Design the support that carries samples in a small vacuum drying oven. It takes a 160 x 240 mm tray, or jars 65 mm across standing two abreast, up to 4 kg in all. Users often load it half drawn, and it must not tip then. They also lift it out without tools to clean it with alcohol.

It lies on either of two pairs of steel ledges. Each ledge is 274 mm long and 1.9 mm thick. The inner edges of a pair are 159 mm apart. Upright legs along the walls, 10 mm high and 187.2 mm apart, guide the sides. Measured from the ledges' front ends, the chamber's back is at 282 mm. The door seal narrows the mouth to 188 mm.

The chamber runs at up to 200 °C under vacuum, with water and alcohol vapour. Heat and vapour must pass through the support. We need 400 a year.

The support has to carry 40 N half drawn, stay level and let vapour through. I cut it from 1.52 mm aluminium 5052-H32, which conducts heat well and needs no coating in the vacuum. Laser cutting and folding need no special tools at 400 a year.

It is 185.6 mm wide, so it has 0.8 mm of play on each side between the ledges' uprights. Sides turned up 8 mm stiffen it lengthwise and leave 182.6 mm for the tray or jars.

Diamond holes of 13 x 24 mm open the floor. Along the weakest line, the drawn half keeps 39 mm of metal: 40 x 183 / 8 / (39 x 1.52² / 6) = 61 MPa, against a yield of about 190 MPa cold and 75 MPa at 200 °C.

The rear edge turns down between the ledges and ends in two ears, 176 mm across. They reach 8.5 mm under the ledges with a 1 mm gap. Half drawn, they hold down 40 x 67 / 138 = 19 N. Nothing stops the support at the front, so it pulls right out.

The part in FreeCAD (millimetres):

```python
"""Shelf. A tray with a diamond mesh and turned-up sides.

The origin is the middle of the floor's underside, which lies on the ledges; y points to the chamber's back.
The ledges' front ends are at y = -135, flush with the floor's front edge.
"""

import FreeCAD as App
import Part
from FreeCAD import Vector

T_STOUT = 1.52
T_LEDGE = 1.9
LEDGE_L = 274
SHELF_W, MESH_PITCH, MESH_HOLE = 185.6, (16, 30), (13, 24)
SHELF_L, EAR_X, EAR_Z = LEDGE_L - 4, (77.5, 88), (-T_LEDGE - 1, -11)


def folded(corners, t):
    """Section of sheet folded at right angles. The corners run anticlockwise along its outside; the outer radius is 2 t."""
    ways = [(b - a).normalize() for a, b in zip(corners, corners[1:])]
    first, last = corners[0], corners[-1]
    first_in, last_in = first + ways[1] * t, last - ways[-2] * t
    sides = []
    for point, stop, radius in ((first, last, 2 * t), (first_in, last_in, t)):
        side = []
        for corner, u, v in zip(corners[1:], ways, ways[1:]):
            centre = corner + (v - u) * (2 * t)
            start, end = centre - v * radius, centre + u * radius
            middle = centre + (u - v).normalize() * radius
            side.append(Part.LineSegment(point, start).toShape())
            side.append(Part.Arc(start, middle, end).toShape())
            point = end
        side.append(Part.LineSegment(point, stop).toShape())
        sides.append(side)
    outside, inside = sides
    last_edge = Part.LineSegment(last, last_in).toShape()
    first_edge = Part.LineSegment(first_in, first).toShape()
    return Part.Face(Part.Wire(outside + [last_edge] + inside[::-1] + [first_edge]))


x, (px, py), (hx, hy) = SHELF_W / 2, MESH_PITCH, MESH_HOLE
end, (neck, ear), (high, low) = LEDGE_L - SHELF_L / 2, EAR_X, EAR_Z

y = -SHELF_L / 2
tray = folded([Vector(-x, y, 8), Vector(-x, y, 0), Vector(x, y, 0), Vector(x, y, 8)], T_STOUT)
tray = tray.extrude(Vector(0, SHELF_L, 0))

# The rear edge is turned down; its two ears run under the ledges, so that the drawn shelf can't tip
rear = folded([Vector(-neck, end, low), Vector(-neck, end, T_STOUT), Vector(-neck, SHELF_L / 2, T_STOUT)], T_STOUT)
rear = rear.extrude(Vector(2 * neck, 0, 0))
ears = Part.makeBox(2 * ear, T_STOUT, high - low, Vector(-ear, end - T_STOUT, low))
ears = ears.makeFillet(2, [e for e in ears.Edges if e.BoundBox.YLength > T_STOUT / 2])
shelf = tray.multiFuse([rear, ears]).removeSplitter()

diamond = Part.makePolygon([
    Vector(hx / 2, 0, -1),
    Vector(0, hy / 2, -1),
    Vector(-hx / 2, 0, -1),
    Vector(0, -hy / 2, -1),
    Vector(hx / 2, 0, -1),
])
hole = Part.Face(diamond).extrude(Vector(0, 0, T_STOUT + 2))
holes = []
for columns, rows in ((10, 8), (9, 7)):
    for i in range(columns):
        for j in range(rows):
            holes.append(hole.translated(Vector((i - (columns - 1) / 2) * px, (j - (rows - 1) / 2) * py, 0)))
shelf = shelf.cut(holes)

result = shelf
Part.show(result)
```
